Carries the push and pull of an air piston out of its cylinder to a separate stem. Distances run from the piston's seat, with the rod retracted.
- Piston: M14x1.5 thread through 20.5 mm of metal, under a 25 mm counterbore 5.5 mm deep. No air may leak along this joint; a 22 x 1.5 O-ring is available.
- Lip seal for 25 mm at 41.5 to 46 mm, its free lips 24.5 mm across; 25 mm lined bush at 50.5 to 65.5 mm.
- Stem: its shoulder rests on the rod at 88.5 mm; its 12 mm spigot reaches 18 mm back into the rod, must float about 0.2 mm, and has a 6.4 mm cross hole at 78.5 mm.
- Cross fastener: shoulder screw 6 x 20, M5.
- Stroke 30 mm outwards. Push 5.0 kN, pull 4.5 kN at 10 bar.
- 400 a year.

The rod is C45 steel, turned, cross drilled, ground and hard chromed for the seal and bush. It is ground to 24.92 mm, and 0.02 mm of chrome a side brings it to 24.96.

Its shoulder takes the push, so the M14 stud carries only the pull. At the 11.6 mm thread relief that is 4,536 N / 106 mm² = 43 MPa. A groove 1.8 mm above the shoulder holds the O-ring, squeezed 20 percent in the counterbore.

The outer end has a 12.5 mm socket, 20 mm deep, which gives the spigot its float. The cross hole is 6 mm for the screw's shoulder, then M5 in the far wall. Its edges would cut the seal during assembly, so the last 18 mm of rod is only 24 mm across and passes inside the free lips. This thinner end starts 5 mm beyond the bush, even when retracted.

CAD program (FreeCAD, mm):

```python
"""Rod."""

import FreeCAD as App
import Part
from FreeCAD import Vector
from math import radians, tan

ROD_PLAY = 0.08  # off rod and stem as ground; the chrome takes 0.04 of it
LEAD = 0.5  # lead-in and edge break
ROD_THREAD = 14
RELIEF_D = 11.6
RELIEF_W = 3
FLOOR = 8
LEAD_ANGLE = 30
PISTON_H = 29
REGISTER_H = 7
BUMPER_T = 3
BUMPER_SUNK = 1.5
PISTON_Z = FLOOR + BUMPER_T - BUMPER_SUNK
ROD_D = 25
COUPLING_Z = 120
ROD_Z = PISTON_Z + PISTON_H - REGISTER_H
ROD_LEN = COUPLING_Z - ROD_Z
PISTON_STUD, GASKET_GROOVE = 20, (22.6, 1.8, 2)
ROD_END_D, ROD_END_LEN, SOCKET_D, SOCKET_DEPTH = 24, 18, 12.5, 20
CROSS_AT = 10
CROSS_SEAT = 7
CROSS_D = 6
CROSS_THREAD = 5


def lead_length(small, large):
    return (large - small) / 2 / tan(radians(LEAD_ANGLE))


rod, end_z = ROD_D - ROD_PLAY, ROD_LEN - ROD_END_LEN
groove_d, groove_z, groove_w = GASKET_GROOVE

profile = [
    (0, -PISTON_STUD),
    (ROD_THREAD / 2 - 1, -PISTON_STUD),
    (ROD_THREAD / 2, -PISTON_STUD + 1),
    (ROD_THREAD / 2, -RELIEF_W),
    (RELIEF_D / 2, -RELIEF_W),
    (RELIEF_D / 2, 0),
    (rod / 2 - LEAD, 0),
    (rod / 2, LEAD),
    (rod / 2, groove_z),
    (groove_d / 2, groove_z),
    (groove_d / 2, groove_z + groove_w),
    (rod / 2, groove_z + groove_w),
    (rod / 2, end_z),
    (ROD_END_D / 2, end_z + lead_length(ROD_END_D, rod)),  # thinner, so that the cross hole spares the seal
    (ROD_END_D / 2, ROD_LEN - 1),
    (ROD_END_D / 2 - 1, ROD_LEN),
    (0, ROD_LEN),
]

outline = Part.makePolygon([Vector(x, 0, z) for x, z in profile + profile[:1]])
body = Part.Face(outline).revolve(Vector(0, 0, 0), Vector(0, 0, 1), 360)

socket = Part.makeCylinder(SOCKET_D / 2, SOCKET_DEPTH, Vector(0, 0, ROD_LEN - SOCKET_DEPTH))

cross_z = ROD_LEN - CROSS_AT
cross_hole = Part.makeCylinder(
    CROSS_D / 2, CROSS_SEAT + ROD_D, Vector(-CROSS_SEAT, 0, cross_z), Vector(1, 0, 0)
)
cross_thread = Part.makeCylinder(
    CROSS_THREAD / 2, ROD_D, Vector(0, 0, cross_z), Vector(-1, 0, 0)
)

result = body.cut(socket).cut(cross_hole).cut(cross_thread)
Part.show(result)
```
